A switch panel on a firefighting robot is a removable lid over a welded upright wall, and this part keeps hose spray out between the two, to IP65. The wall's top is a flat rectangle of 152 x 430 mm outside, 6 mm thick along its long sides and 8 mm along its short ones; the lid's underside stops 3.5 mm above it, and its inner faces are 156 x 431 mm apart with inside bends of 2 mm radius. The lid comes off for service, and the yearly need is 60.

Spray tightness asks for one closed ring with no joints, so I cut the whole frame from a single sheet by laser. Closed-cell foam suits a light sheet lid, which solid rubber would bow between its screws.

Thickness follows from the gap: 5 mm foam pressed to 3.5 mm is squeezed 30 %, enough to follow an uneven weld and still spring back when the lid comes off.

Outside, the frame is 152 x 427 mm. It ends where the lid's inside bends begin, so the lid presses it with its flat part only and does not pinch its edge. Its sides are 8 mm wide. They cover the 6 mm walls fully and overhang inward by 2 mm, which forgives a slightly crooked fit. The inner corners have 2 mm radii, since a sharp corner would start a tear when the strip is handled.

The model, in CadQuery:

```python
"""Console seal."""

import cadquery as cq

HULL_Y = 214
SKIN = 2
GASKET_FITTED = 1.6
FOAM_T = 5
SILL_FOAM = 8
SKIRT_Y = HULL_Y + GASKET_FITTED
DECK_Y = SKIRT_Y + SKIN
CONSOLE_SIZE = (160, 2 * DECK_Y, 42)
CONSOLE_WALL_X = CONSOLE_SIZE[0] / 2 - 2 * SKIN

length, width = 2 * CONSOLE_WALL_X, CONSOLE_SIZE[1] - 4 * SKIN
opening = (
    cq.Workplane("XY")
    .rect(length - 2 * SILL_FOAM, width - 2 * SILL_FOAM)
    .extrude(FOAM_T)
    .edges("|Z")
    .fillet(2)
)
seal = cq.Workplane("XY").rect(length, width).extrude(FOAM_T).cut(opening)

result = seal
```
